The quadcopter stands on two skids, one on each side, and comes down on them at up to 1 m/s on hard ground. It weighs 2.65 kg. Design the skid; we need 200 a year.

Each skid hangs from two blind seats in the frame, 79.2 mm ahead of and behind the aircraft's centre. The seats are 5.1 mm in bore and 13 mm deep, with their mouths facing down, 108.5 mm above the ground. An M3 set screw grips from the side, 111.5 mm above the ground.

A landing must leave no lasting bend, and the blow passed on to the frame should stay under 400 N at each seat. The lowest thing under the belly hangs 39 mm above the ground and must stay clear. Wet grass, gravel and mud are normal.

A quarter of the landing energy, 0.33 J, falls on each leg. A straight 5 mm leg is a stiff column, and would pass on thousands of newtons. So each leg steps outward by 50 mm at 58 mm height, and the load bends the rod.

With the foot free to spread, a step of 26 mm and the 50 mm of leg above it would give about 6.3 µm per newton, and a blow of 320 N, under the 400 N allowed. But the runner ties the feet and stiffens the legs, and hard ground meets it where its end bends begin, 10 mm short of the step's outer end. Steps of 26 mm would then give only some 1.6 µm per newton, and the blow would be √(2 × 331 / 0.0016) = 640 N at each seat, 240 N over the limit. Steps of 50 mm give some 5.3 µm per newton, and √(2 × 331 / 0.0053) = 350 N, at which the leg yields some 2 mm. A drop test must still show the true blow. The stress inside the bends is then some 900 MPa. So the rod must be spring steel; spring-tempered wire springs back from about 1,300 MPa, and mild steel would stay bent.

One length of wire makes both legs and the runner, bent cold at a 10 mm radius, stress relieved and then coated against rust, except for the top 13 mm of each end, which is masked and only oiled: the seats leave just 0.05 mm a side. The steps also lengthen the runner to 263 mm, which steadies the aircraft fore and aft. The ends have a 0.5 mm chamfer, to find their seats.

The part in FreeCAD (millimetres):

```python
"""Skid. Spring-tempered wire: it takes the landing by bending, and springs back."""

import math
import FreeCAD as App
import Part
from FreeCAD import Vector

ARM_Z = 130
TUBE = 20
PLATE_T = 2
LOWER_Z = ARM_Z - TUBE / 2 - PLATE_T
LEG_R, ROD_D, ROD_BEND = 112, 5, 10
STEP_Z, STEP_L = 58, 50  # long steps, as the runner ties the feet and stiffens the legs
LEG_XY = round(LEG_R * math.cos(math.radians(45)), 2)
CLAMP_H = 9.5
LEG_SEAT = 13
LEG_TOP = LOWER_Z - CLAMP_H + LEG_SEAT


def skid_corners():
    """The rod's centre line from end to end, in the skid's plane."""
    half = [(LEG_XY, LEG_TOP), (LEG_XY, STEP_Z), (LEG_XY + STEP_L, STEP_Z), (LEG_XY + STEP_L, ROD_D / 2)]
    return half + [(-x, z) for x, z in reversed(half)]


def bent_path(points, radius):
    """A wire through the points, with each square corner rounded to the radius."""
    edges = []
    start = points[0]
    for before, corner, after in zip(points, points[1:], points[2:]):
        u = (before - corner).normalize()
        v = (after - corner).normalize()
        arc_start = corner + u * radius
        arc_mid = corner + (u + v) * (radius * (1 - math.sqrt(0.5)))
        arc_end = corner + v * radius
        edges.append(Part.LineSegment(start, arc_start).toShape())
        edges.append(Part.Arc(arc_start, arc_mid, arc_end).toShape())
        start = arc_end
    edges.append(Part.LineSegment(start, points[-1]).toShape())
    return Part.Wire(edges)


path = bent_path([Vector(x, 0, z) for x, z in skid_corners()], ROD_BEND)
section = Part.Wire(Part.Circle(Vector(LEG_XY, 0, LEG_TOP), Vector(0, 0, 1), ROD_D / 2).toShape())
part = path.makePipeShell([section], True, False)

top_edges = [e for e in part.Edges if e.CenterOfMass.z > LEG_TOP - 0.01]
part = part.makeChamfer(0.5, top_edges)

result = part
Part.show(result)
```
